- Covers the bare cast wall on the outer side of a simulator's motor block, where visitors see it and shoes knock it.
- The wall is flat and leans 1° from upright. It rises from a level machined ledge, which is the datum.
- The wall is 88 mm wide at the ledge and 87 mm wide 140 mm higher up. Beyond both sides the casting turns 30° outward.
- One M6 threaded hole, on the wall's centre line, 78 mm above the ledge.
- Up to 39 mm above the ledge another casting stands 11 mm in front of the wall.
- No load but knocks. It must not turn or rattle, and must come off with one hand tool.
- Dry indoor rooms.
- 300 a year.

There is only one threaded hole, so something else must stop the cover turning. The ledge can do that. The plate's straight lower edge ends 0.5 mm above it, and a turn of about 0.7° brings a corner down on the ledge. One M6 screw through a 6.6 mm hole is then enough.

The plate is 84 mm wide, which leaves about 2 mm of flat wall free at each side, and 113.5 mm tall. Its upper corners have a 20 mm radius, so no sharp corner stands free.

I cut it from 3 mm ABS sheet. It takes knocks without denting and fits easily in the 11 mm gap at the foot. A flat outline with one hole needs only a laser program, where a moulding tool would not pay at 300 a year. There are no bends and no second operation.

The model, in CadQuery:

```python
"""Block cover. Its lower edge ends 0.5 above the ledge, which stops it turning, so one screw holds it.

The origin is the screw hole's centre on the wall's side; y runs up the wall and z away from it. The ledge lies at y = -78.
BASE_TOP (the ledge), FRONT_TOP and FRONT_SCREW_Z are heights above the floor.
"""

import cadquery as cq

CLEAR = {3: 3.4, 4: 4.5, 5: 5.5, 6: 6.6, 8: 9, 10: 11}

FOOT_H = 95
PAD_GAP = 5
BASE_Z = FOOT_H + PAD_GAP
BASE_T = 18
BASE_TOP = BASE_Z + BASE_T
FRONT_W, FRONT_TOP, FRONT_T, FRONT_R, FRONT_SCREW_Z = 84, 232, 3, 20, 196  # the cover on the outer wall

low, high = BASE_TOP + 0.5 - FRONT_SCREW_Z, FRONT_TOP - FRONT_SCREW_Z
plate = (
    cq.Workplane("XY", origin=(0, low, 0))
    .box(FRONT_W, high - low, FRONT_T, centered=(True, False, False))
    .edges("|Z and >Y")
    .fillet(FRONT_R)
    .faces(">Z")
    .workplane(origin=(0, 0, 0))
    .hole(CLEAR[6])
)

result = plate
```
